- Job: in a screw-in pressure limiter, seat and guide the main piston and pass spilled oil from the nose to a side chamber.
- Depths run from the block's face. The block has a 12.7 mm sealing bore 21 to 32 mm deep, and a 17.5 mm tank chamber 13.5 to 19 mm deep.
- Cartridge body: M14 × 1 from 11 to 3.5 mm deep, then a 13 mm bore outward.
- Pilot seat: its 12 mm head is clamped 2 mm outside the face; its sealed spigot reaches 7 mm into a 9 mm bore.
- Piston: 8.98 mm, with a 45° nose that shuts on an 8.6 mm edge 20 mm deep and lifts 1.8 mm outward.
- Pilot oil, metered by a 0.8 mm orifice, gathers round the seat's head and must drain to the tank chamber.
- 40 L/min; 315 bar at nose or tank chamber; 10 Nm tightening.
- Mineral oil, 10 to 70 °C.
- 1,000 a year.

Every fit lies on one axis, so the sleeve is turned, from 16MnCr5. Its inside is case-hardened against piston wear; the thread stays soft. Nose, register, bore and seat are ground in one holding, so the piston meets its seat squarely. The 12.98 mm register centres the sleeve in the body, which a thread with play cannot do.

Next to the seat the 9 mm bore widens to 9.6 mm. The grinding tool runs out there, and the edges of the four 3.5 mm outlets stay clear of the piston.

Behind the piston the wall is 1.4 mm at its thinnest: 31.5 MPa × 9 ÷ 2.8 = 101 MPa hoop stress.

A 6 mm hexagon socket in the inlet takes the tightening key, which leaves the nose round for an O-ring and backup ring. Two flats, 12 mm apart, cut through register and thread to drain the pilot oil. They open 3.4 mm², against 0.5 mm² in the metering orifice.

CAD program (OpenSCAD, mm):

```openscad
// Relief sleeve.

$fn = 96;
eps = 0.01;

C8_NOSE = 12.7;
C8_DEPTH = 28;
GLAND_DEPTH = 1.4;
GLAND_WIDTH = 2.4;
BACKUP_WIDTH = 1.2;
PLAY = 0.08;
END_CHAMFER = 0.3;

// An O-ring groove from z upward, in a land that fits the bore.
function gland(bore, z) =
    let (land = bore - PLAY, root = bore - 2 * GLAND_DEPTH, width = GLAND_WIDTH + BACKUP_WIDTH)
    [[land, z], [root, z], [root, z + width], [land, z + width]];

// The chamfered lower end of a land that fits the bore.
function spigot_end(bore, z) =
    [[bore - PLAY - 2 * END_CHAMFER, z], [bore - PLAY, z + END_CHAMFER]];

// An outside thread, chamfered to its root at both ends.
function thread(d, pitch, z0, z1) =
    let (c = round(6 * pitch) / 10)
    [[d - 2 * c, z0], [d, z0 + c], [d, z1 - c], [d - 2 * c, z1]];

FINE_PITCH = 1;
SLEEVE_THREAD = 14;
SLEEVE_CORE = SLEEVE_THREAD - FINE_PITCH;
SLEEVE_D = 11.8;
SLEEVE_TOP = 2;
SLEEVE_GLAND_Z = -26.4;
SLEEVE_LAND_Z = -21;
SLEEVE_THREAD_Z = [-11.5, -5];
DRAIN_AF = 12;
REGISTER_D = SLEEVE_CORE - 0.02;
REGISTER_Z = -2;
INLET_AF = 6;
INLET_D = 6.2;
MAIN_SEAT_D = 8.6;
MAIN_SEAT_Z = -20;
ANNULUS_D = 9.6;
ANNULUS_TOP = -16;
SPOOL_BORE = 9;
OUTLET_D = 3.5;
OUTLET_Z = -18;
OUTLETS = 4;

SLEEVE_OUT = concat(
    spigot_end(C8_NOSE, -C8_DEPTH),
    gland(C8_NOSE, SLEEVE_GLAND_Z),
    [[C8_NOSE - PLAY, SLEEVE_LAND_Z],
     [SLEEVE_D, SLEEVE_LAND_Z + 0.5],
     [SLEEVE_D, SLEEVE_THREAD_Z[0]]],
    thread(SLEEVE_THREAD, FINE_PITCH, SLEEVE_THREAD_Z[0], SLEEVE_THREAD_Z[1]),
    [[SLEEVE_D, SLEEVE_THREAD_Z[1]],
     [SLEEVE_D, REGISTER_Z],
     [REGISTER_D, REGISTER_Z],
     [REGISTER_D, SLEEVE_TOP - END_CHAMFER],
     [REGISTER_D - 2 * END_CHAMFER, SLEEVE_TOP]]
);
SLEEVE_IN = [
    [INLET_D, -C8_DEPTH],
    [INLET_D, MAIN_SEAT_Z - 2],
    [MAIN_SEAT_D, MAIN_SEAT_Z - 1],
    [MAIN_SEAT_D, MAIN_SEAT_Z],
    [ANNULUS_D, MAIN_SEAT_Z],
    [ANNULUS_D, ANNULUS_TOP],
    [SPOOL_BORE, ANNULUS_TOP],
    [SPOOL_BORE, SLEEVE_TOP - 1],
    [SPOOL_BORE + 0.9, SLEEVE_TOP]
];

// The half section of a turned piece, to revolve about z.
module section(outside, inside) {
    polygon([
        for (p = outside) [p[0] / 2, p[1]],
        for (i = [len(inside) - 1 : -1 : 0]) [inside[i][0] / 2, inside[i][1]]
    ]);
}

// A place on a round piece, facing outward.
module radial(radius, z, angle = 0) {
    rotate([0, 0, angle])
        translate([radius, 0, z])
            rotate([0, 90, 0])
                children();
}

module sleeve() {
    flat_length = 2 * (SLEEVE_TOP - SLEEVE_THREAD_Z[0] + eps);

    difference() {
        rotate_extrude()
            section(SLEEVE_OUT, SLEEVE_IN);

        for (angle = [0, 180])
            radial(DRAIN_AF / 2, SLEEVE_TOP, angle)
                translate([-flat_length / 2, -SLEEVE_THREAD / 2, 0])
                    cube([flat_length, SLEEVE_THREAD, SLEEVE_THREAD]);

        translate([0, 0, -C8_DEPTH - eps])
            linear_extrude(height = C8_DEPTH + MAIN_SEAT_Z + eps)
                circle(r = INLET_AF / 2 / cos(30), $fn = 6);

        for (k = [0 : OUTLETS - 1])
            radial(0, OUTLET_Z, k * 360 / OUTLETS)
                cylinder(d = OUTLET_D, h = SLEEVE_D);
    }
}

sleeve();
```
